- Seals a power cable's jacket, Ø9 to 10.5, and the end of the plug body that the cable enters.
- Datum: top face of a slotted cage round the seal; up is toward the plug.
- Cage: Ø12 inside at the top, narrowing to Ø11.56 at 20.8 below, where claws of Ø10.6 project inward. When tightened, its fingers close there from Ø11.6 to as little as 9.9.
- Plug body: a flat ring face 1.8 above the datum once tight, Ø13.7 outside, round a live copper barrel of Ø9.4.
- The barrel reaches 9.2 below the datum and is crimped to a hexagon.
- A nut surrounds it all, bore Ø13.8. The cage pushes upward as the nut tightens.
- IP67; −40 to +110 °C; threaded on the cable by hand.
- 200,000 pieces a year.

Two leak paths meet here, along the jacket and across the body's end, so one silicone sleeve closes both. It is compression moulded at about 60 Shore A and parted at the flange's top edge, off the sealing faces.

- The flange is Ø13.7 and 2.3 mm thick. With 1.8 mm of room it is squeezed by up to 0.5 mm. The barrel inside (bore 9.5) and the nut outside leave the rubber little room to escape.
- The liner has a Ø10.6 bore, which clears the crimped barrel, and fills the cage's taper outside.
- The last 3.5 mm are a thicker cuff with a Ø10 bore, placed under the closing fingers. It grips a Ø10.5 jacket from the start and is pressed down on a Ø9 one.
- The cuff's mouth flares to Ø10.9, so the largest jacket finds its way in.
- The cuff ends on the claws, which keep it from being pushed out.

The part in build123d (millimetres):

```python
"""Cable seal. The flange, on z = 0, seals on the plug body's end; the liner clears the crimp and ends in a thick cuff with a flared mouth."""

from math import radians, tan
from build123d import *

DRAFT = 0.6
SLOPE = tan(radians(DRAFT))
EDGE_R = 0.3
CAGE_D = 13.6
CAGE_L = 22
CAGE_WALL = 0.8
CLAW_L = 1.2
LINER_R, LINER_L = CAGE_D / 2 - CAGE_WALL, CAGE_L - CLAW_L
CUFF_R = LINER_R - LINER_L * SLOPE
FLANGE_D, FLANGE_T = 13.7, 2.3
FLANGE_BORE = 9.5
LINER_BORE, CUFF_BORE, CUFF_MOUTH, CUFF_L, CUFF_LEAD = 10.6, 10, 10.9, 3.5, 0.6  # 60 Shore A, for jackets of 9 to 10.5

flange_r, liner_r, cuff_r, cuff_top = FLANGE_BORE / 2, LINER_BORE / 2, CUFF_BORE / 2, CUFF_L - LINER_L
with BuildPart() as seal:
    with BuildSketch(Plane.XZ) as wall:
        Polygon((flange_r, FLANGE_T), (flange_r, CUFF_LEAD), (liner_r, -CUFF_LEAD), (liner_r, cuff_top + CUFF_LEAD),
                (cuff_r, cuff_top), (cuff_r, CUFF_LEAD - LINER_L), (CUFF_MOUTH / 2, -LINER_L), (CUFF_R, -LINER_L),
                (LINER_R, 0), (FLANGE_D / 2, 0), (FLANGE_D / 2, FLANGE_T), align=None)
        fillet(wall.vertices().sort_by_distance((LINER_R, 0))[0], EDGE_R)
    revolve(axis=Axis.Z)

result = seal.part
```
